Shaft of a direct-drive cutter motor, 10,000 rpm. Positions are from the rear face of the front bearing pair, forward positive.

- Front bearings: bore 12, from 0 to 16.
- Clamping nut M10x1: 16 to 31.5; the tool adapter, same thread, 7.9 deep, follows it.
- Rotor: bore 14, 38 long, bonded, from -45 to -7.
- Tail bearing: bore 8, from -55 to -48, free to float in its housing.
- Loads: 250 N of thrust toward the motor; 3.8 N·m at peak, which puts 224 N sideways on the middle of the cutter, 74 ahead of the datum.
- The bearings run in grease behind a seal.
- Yearly quantity: 60.

The side force on the cutter sizes the nose. At the thread's relief, 8.6 in diameter, it makes 224 N × 59 mm = 13 N·m, or about 210 MPa if the neck carried it alone. The nut, clamped against the bearing ring, shares it. As this bending reverses at every turn, I take tempered 42CrMo4.

One collar, 16.6 across and 7 long, does two jobs: the front bearings stop on its face and the rotor on its back. Thrust from the tool reaches the bearings through the adapter and the nut.

The M10 thread ends 38.5 ahead of the datum, so it carries the nut and reaches 7 into the adapter. The rotor seat is 13.96, which leaves a thin film for the adhesive. Behind it a short taper and a shoulder lead down to the 8 mm tail journal.

The shaft is turned from both ends. Both bearing journals are then ground in line, because at 10,000 rpm any offset shakes the cutter.

No grinding wheel can cut a sharp corner, and what it left there would hold the bearing off its shoulder. So each journal has an undercut at its shoulder, 2 wide and 0.2 deep, with a radius of 0.2 in the corner. The tail bearing still sits on 4.5 of its 7. In the thread's relief the reversing bending would start a crack at a sharp corner, so both corners have a radius of 0.5.

CAD program (OpenSCAD, mm):

```openscad
// Spindle. Tail journal, rotor seat, shoulder, nose journal and M10x1 for clamping nut and adapter. z runs forward; the brief's datum is at z = 2.

$fn = 96;

JOURNAL = 0.01;
SMALL_JOURNAL = 0.006;  // how far the diameter of a bearing journal under 10 lies over size
NOSE_BEARINGS_Z = [2, 10];
TAIL_BEARING_Z = -53;
ADAPTER_Z = 33.5;

function reversed(points) = [for (i = [len(points) - 1 : -1 : 0]) points[i]];

// Arc in the corner between a shoulder and a neck, from the shoulder outward.
function corner_fillet(radius, shoulder, r, way) =
    let (steps = $fn / 4)
    [for (i = [0 : steps])
        let (a = 180 + way * 90 * (1 - i / steps))
        [radius + r + r * cos(a), shoulder + way * r + r * sin(a)]];

// Corners of a ground journal's undercut, from its shoulder outward: 2 wide and 0.2 deep, with a sloping end.
function undercut(radius, shoulder, way) = [
    each corner_fillet(radius - 0.2, shoulder, 0.2, way),
    [radius - 0.2, shoulder + 1.3 * way],
    [radius, shoulder + 2 * way]
];

SLINGER_Z = NOSE_BEARINGS_Z[1] + 8;
SPINDLE_TOP = ADAPTER_Z + 7;

low = TAIL_BEARING_Z;
nose = NOSE_BEARINGS_Z[0];
small = (8 + SMALL_JOURNAL) / 2;
big = (12 + JOURNAL) / 2;

// Corners [radius, z] of the turned piece.
module half_section() {
    polygon([
        [0, low],
        [3.5, low],
        [small, low + 0.5],
        each reversed(undercut(small, low + 7, -1)),
        [6, low + 7],
        [6.98, low + 9],
        [6.98, -5],
        [8.3, -5],
        [8.3, nose],
        each undercut(big, nose, 1),
        [big, SLINGER_Z - 1],
        [5.6, SLINGER_Z - 0.5],
        each corner_fillet(4.3, SLINGER_Z - 0.5, 0.5, 1),
        each reversed(corner_fillet(4.3, SLINGER_Z + 1.5, 0.5, -1)),
        [5, SLINGER_Z + 1.5],
        [5, SPINDLE_TOP - 0.8],
        [4.2, SPINDLE_TOP],
        [0, SPINDLE_TOP]
    ]);
}

module spindle() {
    rotate_extrude() half_section();
}

spindle();
```
